Twelve radial screws hold a robot's forearm on, and they must be hidden, kept dry and still quick to reach. Your ring covers them. It turns with the forearm against the fixed elbow.

Measure from the elbow's end face, plus toward the hand:

- Elbow: 114 across. A seal standing in it rubs at about 108 diameter on the ring's rear face, which lies at +1.
- Forearm seat: 103.92 across, from +15 to +45, with an O-ring at +41.5 that stands a little proud. The twelve flush screws are at +35.
- An M3 thread in the seat's underside, at +21, is free for your use.
- Beyond +45 the forearm is at most 103.2 across for the next 45 mm.

The ring has to move clear of the screws without taking the arm apart. There is no load but the seal's pressure and knocks. Make 300 a year for IP67.

If the ring can slide forward along the slimmer forearm, nothing else has to come off. That calls for a plain bore, 104 across, with 0.08 mm of play on the seat.

I turn it from 6061-T6 tube in soft jaws and paint the outside. Bore and seal track are masked, since paint would jam the one and wear under the other.

It is 44 mm long. The rear face runs from 105 to 114, so the lip at 108 has a flat track. Outside it tapers to 106 at the front, where 1 mm of wall remains and the step to the forearm is small.

The rear mouth has a slim lead-in, 0.5 mm deep and 1.5 long, which eases it over the O-ring when it slides back. The front edge of the bore is broken by 0.4 mm, because it meets the O-ring when the ring is first pushed on.

One countersunk M3 screw underneath locks it. The wall there is 3.2 mm, enough to sink the head 0.2 mm below the surface.

That screw's hole opens between the O-ring and the elbow's seal. Past a bare head, water could creep to the twelve screws and into the joint, and the ring would fail IP67. So the head is bedded in neutral-cure silicone sealant each time the screw is driven. The old sealant is picked out first, and the new needs a day to cure before the arm gets wet.

The hole also crosses the O-ring whenever the ring slides forward, and a sharp inner edge could cut the rubber. I round that edge by 0.4 mm, more than the rubber swells into the hole, and polish it.

The part in CadQuery (millimetres):

```python
"""J4 ring. J4's ring turns with the forearm; the gap seal's lip runs on its rear face. One sunk screw on the underside locks it.
z = 0 lies 3 mm forward of the elbow's end face, so add 3 to a height here to get the brief's; +z points toward the hand, and -y is the underside."""

import cadquery as cq

LEAD_IN = 0.5
CLEARANCE = {3: 3.4, 4: 4.5, 5: 5.5, 6: 6.5, 8: 9, 10: 11}
SUNK_HEAD = 2.24  # ISO 10642, in diameters
SEAM_GAP = 1
J4_SEAM = -3  # where the turning link begins
J4_SEAM_D = 114
J4_SKIRT_BORE = 104
SCREW_SUNK = 0.2
RING_END = 42
RING_SCREW_Z = 18


def countersunk(m, depth):
    """The profile of a countersunk clearance hole under z = 0."""
    mouth = SUNK_HEAD * m + 2 * SCREW_SUNK
    hole_r = CLEARANCE[m] / 2
    return [(0, -depth), (hole_r, -depth), (hole_r, hole_r - mouth / 2), (mouth / 2 + 1, 1), (0, 1)]


RING_END_D, RING_START = 106, J4_SEAM + SEAM_GAP  # J4's ring
RING_SCREW_SEAT_D = J4_SEAM_D + (RING_END_D - J4_SEAM_D) * (RING_SCREW_Z - RING_START) / (RING_END - RING_START)

bore_r = J4_SKIRT_BORE / 2
end_chamfer = 0.4

piece = (
    cq.Workplane("XZ")
    .polyline([
        (bore_r, RING_START + 3 * LEAD_IN),
        (bore_r + LEAD_IN, RING_START),
        (J4_SEAM_D / 2, RING_START),
        (RING_END_D / 2, RING_END),
        (bore_r + end_chamfer, RING_END),
        (bore_r, RING_END - end_chamfer),
    ])
    .close()
    .revolve(360, (0, 0, 0), (0, 1, 0))
)

# The screw's axis is the plane's local y, pointing out of the underside
seat = cq.Plane(origin=(0, -RING_SCREW_SEAT_D / 2, RING_SCREW_Z), xDir=(0, 0, 1), normal=(1, 0, 0))
screw_hole = cq.Workplane(seat).polyline(countersunk(3, 4)).close().revolve(360, (0, 0, 0), (0, 1, 0))
piece = piece.cut(screw_hole)  # the screw's head is bedded in silicone sealant

# The hole's inner edge crosses the O-ring when the ring slides, so it is rounded, and polished
piece = piece.edges(
    cq.selectors.BoxSelector((-3, -bore_r - 0.1, RING_SCREW_Z - 3), (3, -bore_r + 0.1, RING_SCREW_Z + 3))
).fillet(0.4)

result = piece
```
